Each of two intermediate gears in a fraction collector's drive turns on a fixed axle that hangs from a steel plate. The same axle must serve both.

Zero is the plate's underside, measured downward. The plate is 3 mm thick, with an 8 mm reamed hole and an M4 x 8 screw on a 1 mm washer from above. The gear has a 6 mm bore, 16 mm long. An 8 mm spacer sleeve goes above or below it, 6.2 mm inside and 10 mm outside. Together they fill 22 to 46 mm. The stack must turn freely, with little end play, and come off downward for service.

Worst tooth forces, together: 34 N at 41 mm and 11 N at 33.5 mm. Speed stays below 10 turns a minute, indoors, with no lubrication plan. Make 1,200 a year.

The axle is held at one end only, so bending decides its size. About the shoulder the forces give 34 x 19.2 + 11 x 11.7 = 0.78 N m. On a 5.96 mm journal that is 38 MPa, against a yield of about 230 for stainless 303. The steel also needs no plating on its running surface.

I turn it in one piece. A 7.98 mm pilot, 2.8 mm long, enters the plate and stays just below its top, so the screw's washer clamps the plate and not the pilot. A 12 mm shoulder bears on the underside and reaches down 21.8 mm. That leaves 0.2 mm of play above the gear stack.

The journal is 27.5 mm long. A groove of 5 mm diameter, 0.8 mm wide, takes a standard E-clip just under the stack, so gear and sleeve come off without loosening the axle. The M4 thread is 9 mm deep.

The model, in build123d:

```python
"""Lay stud. z points up and the plate's underside is at z = 72, so a depth in the brief is 72 - z."""

import math
from build123d import *

STAY_TAP = 9
PLATE_Z = 72
PILOT_L = 2.8
LAY_W = 10
LAY_SPIGOT_L = 6
LAY_BORE = 6
LAY_Z = (34, 26)  # underside of each lay pinion
STUD_D, STUD_PILOT, STUD_GROOVE, STUD_TAIL = 12, 8, 5, 2.5
RUN = 0.04
SLIP = 0.02
THREAD = {1.6: 0.35, 2: 0.4, 2.5: 0.45, 3: 0.5, 4: 0.7, 5: 0.8}  # ISO metric coarse


def tan(angle):
    return math.tan(math.radians(angle))


def steps(*lengths, start=0, edge=0.4):
    """Half section of a turned piece from (diameter, length) pairs, with its outer corners chamfered."""
    points, z = [(0, start)], start
    for k, (d, length) in enumerate(lengths):
        before = lengths[k - 1][0] if k else 0
        after = lengths[k + 1][0] if k + 1 < len(lengths) else 0
        r, top = d / 2, z + length
        points += [(r - edge, z), (r, z + edge)] if d - before > 2.2 * edge else [(r, z)]
        points += [(r, top - edge), (r - edge, top)] if d - after > 2.2 * edge else [(r, top)]
        z = top
    return half_section([*points, (0, z)])


def half_section(points):
    return Face(Wire.make_polygon([(r, 0, z) for r, z in points]))


def tap_depth(d, depth):
    return depth + 3 * THREAD[d]


def tapped(d, depth):
    """A blind tapped hole down from z = 0, with the tap drill's run-on and point."""
    core, end = (d - THREAD[d]) / 2, -tap_depth(d, depth)
    return Solid.revolve(half_section([(0, 0), (d / 2, 0), (d / 2, -depth), (core, -depth), (core, end), (0, end - core / tan(59))]), 360, Axis.Z)


STUD_SHOULDER = LAY_Z[0] + LAY_W + LAY_SPIGOT_L + 0.2
CLIP_T, CLIP_GROOVE = 0.7, 0.8  # DIN 6799, 5


def stud_blank():
    foot = LAY_Z[1] - CLIP_GROOVE - STUD_TAIL
    with BuildPart() as blank:
        revolve(steps((LAY_BORE - RUN, STUD_SHOULDER - foot), (STUD_D, PLATE_Z - STUD_SHOULDER), (STUD_PILOT - SLIP, PILOT_L), start=foot), Axis.Z)
        with Locations((0, 0, PLATE_Z + PILOT_L)):
            add(tapped(4, STAY_TAP), mode=Mode.SUBTRACT)
    return blank.part


with BuildPart() as stud:
    add(stud_blank())
    with BuildSketch(Plane.XY.offset(LAY_Z[1] - CLIP_T)):
        Circle(LAY_BORE)
        Circle(STUD_GROOVE / 2, mode=Mode.SUBTRACT)
    extrude(amount=CLIP_GROOVE, mode=Mode.SUBTRACT)

result = stud.part
```
